The load rack of a drone is made of square aluminium tube, 25 mm outside with 1.5 mm walls. At each of five joints a pair of M4 screws, 36 mm apart along the tube, pulls on one of its walls with up to 1.5 kN per screw, and would dish it. Design the piece that spreads this pull. At three joints it lies under the tube; at two it has to slide in from the tube's open end and lie against the inner face. We use 500 a year.

The tube is strong at its side walls and weak between them, so the screws' pull has to be carried across. A flat plate does that, and one size can serve all five joints if it fits inside the tube. The inside is 22 mm wide, so I make it 21 mm, which brings its edges within 0.5 mm of the side walls.

It is 4 mm thick. Bending strength goes with the square of thickness, so it is about seven times as strong as the 1.5 mm wall alone. At 48 mm long it reaches 6 mm past each hole's centre, and both screws share one plate, which can't turn. The holes are 4.5 mm. It is cut by laser from 6061, the same metal as the tube, so the two don't corrode each other in the wet.

The part in build123d (millimetres):

```python
"""Rail plate."""

from build123d import *

CLEAR = {3: 3.4, 4: 4.5, 5: 5.5, 6: 6.6}
CLAMP_SCREW = 18
RAIL_PLATE = (21, 48, 4)  # it leads the screws' pull into the rail's side walls
SIDES = (-1, 1)
YOKE_SCREW_Y = [s * CLAMP_SCREW for s in SIDES]

with BuildPart() as plate:
    with BuildSketch():
        RectangleRounded(*RAIL_PLATE[:2], 3)
        with Locations([(0, y) for y in YOKE_SCREW_Y]):
            Circle(CLEAR[4] / 2, mode=Mode.SUBTRACT)
    extrude(amount=RAIL_PLATE[2])

result = plate.part
```
